Two thin bearings, 300 × 340 × 20 each, sit side by side on a crank's hub and must be held against its shoulder. We need the part that holds them, 300 a year.

Take the outer bearing's end face as zero, outward positive. The hub's 300 mm seat ends at -0.1. From there a 268 mm spigot stands out to +10, where a reducer's face closes the space and turns with the hub. The hub's end face between 268 and 300 mm is solid iron and free for your use. The inner rings offer a flank from 300 to 314 mm. The outer rings begin at 326 mm and swing ±70° against the hub; nothing may touch them.

The outer rings slide in their housing, so allow 5 kN of axial push, either way. The place is greased, but open to the shop's air through a 16 mm gap between the arm that houses the outer rings and the robot's frame.

Only 10 mm of height is free, and the part must press on the inner rings alone. A flange with a relieved underside and a raised rim does this in 9 mm.

The outside is 314 mm, the full width of the inner ring's flank, and stays 6 mm clear of the outer ring. The flange is 3 mm thick with a bore of 268.4, which centres it on the spigot. Twelve 5.5 mm holes on a 282 circle take M5 screws into the hub's end face. Their heads end at 9 mm, level with the rim. The hub's seat stops 0.1 mm short, so that the screws load the bearings and not the hub; with a flat underside the ring would miss this.

The screws pull inside the line of contact, which tends to dish the flange. The rim, 10 mm wide and 5 high, stiffens it, but not enough for a flat underside: even with a flange of 4 mm, about 5 kN from all twelve screws together would close the 0.1 mm gap at the bore, and the hub would then take part of the load. Nor is the gap sure. Inner rings of this bore may be 0.35 mm under width each, 0.7 for the two, and the hub would then stop the ring before it reaches the bearings.

The underside is therefore turned back 1 mm inside 301 mm. That leaves a gap of 0.4 mm over the narrowest bearings. The screws go into clean threads with thread-locker, since so light a pull would let them work loose, and are tightened to 1 N m only, about 1 kN each: 12 kN in all against the push of 5, which dishes the ring by 0.3 mm. C45 turned from hollow bar wastes little at this diameter; drilling finishes it. As the place is open, the ring is then blackened, and goes in greased.

CAD program (FreeCAD, mm):

```python
"""Clamp ring."""

import FreeCAD as App
import Part
from FreeCAD import Vector

LEAD = 0.5  # lead-in chamfer of turned pieces


def circle(diameter, count, start=0):
    """Places on a bolt circle."""
    axis = Vector(0, 0, 1)
    return [App.Rotation(axis, start + 360 * k / count).multVec(Vector(diameter / 2, 0, 0)) for k in range(count)]


def step_line(steps, way):
    """(radius, z) along steps of (diameter, length), with a lead-in on each open corner. way: 1 a shaft, -1 a bore."""
    points, z = [], 0
    for k, (d, length) in enumerate(steps):
        r = d / 2
        opens = [not 0 <= j < len(steps) or way * (d - steps[j][0]) > 2 * LEAD for j in (k - 1, k + 1)]
        points += [(r - way * LEAD, z), (r, z + LEAD)] if opens[0] else [(r, z)]
        z += length
        points += [(r, z - LEAD), (r - way * LEAD, z)] if opens[1] else [(r, z)]
    return points


def stepped(shaft, bore):
    """The half section of a turned piece that stands on z = 0."""
    points = [Vector(r, 0, z) for r, z in step_line(shaft, 1) + step_line(bore, -1)[::-1]]
    return Part.Face(Part.makePolygon(points + points[:1]))


CLAMP_STEP = 268
CLAMP_GRIP = 4
CLAMP_RELIEF = 301, 1  # diameter and depth; it keeps the flange off the hub when the screws dish it
CLAMP_RING = [(314, 9)], [CLAMP_RELIEF, (CLAMP_STEP + 0.4, CLAMP_GRIP - CLAMP_RELIEF[1]), (294, 5)]
CLAMP_BOLTS = circle(282, 12, 15)
CLAMP_RING_HOLES = [Part.makeCylinder(5.5 / 2, CLAMP_GRIP, place) for place in CLAMP_BOLTS]

part = stepped(*CLAMP_RING).revolve(Vector(0, 0, 0), Vector(0, 0, 1), 360)
part = part.cut(CLAMP_RING_HOLES)

result = part
Part.show(result)
```
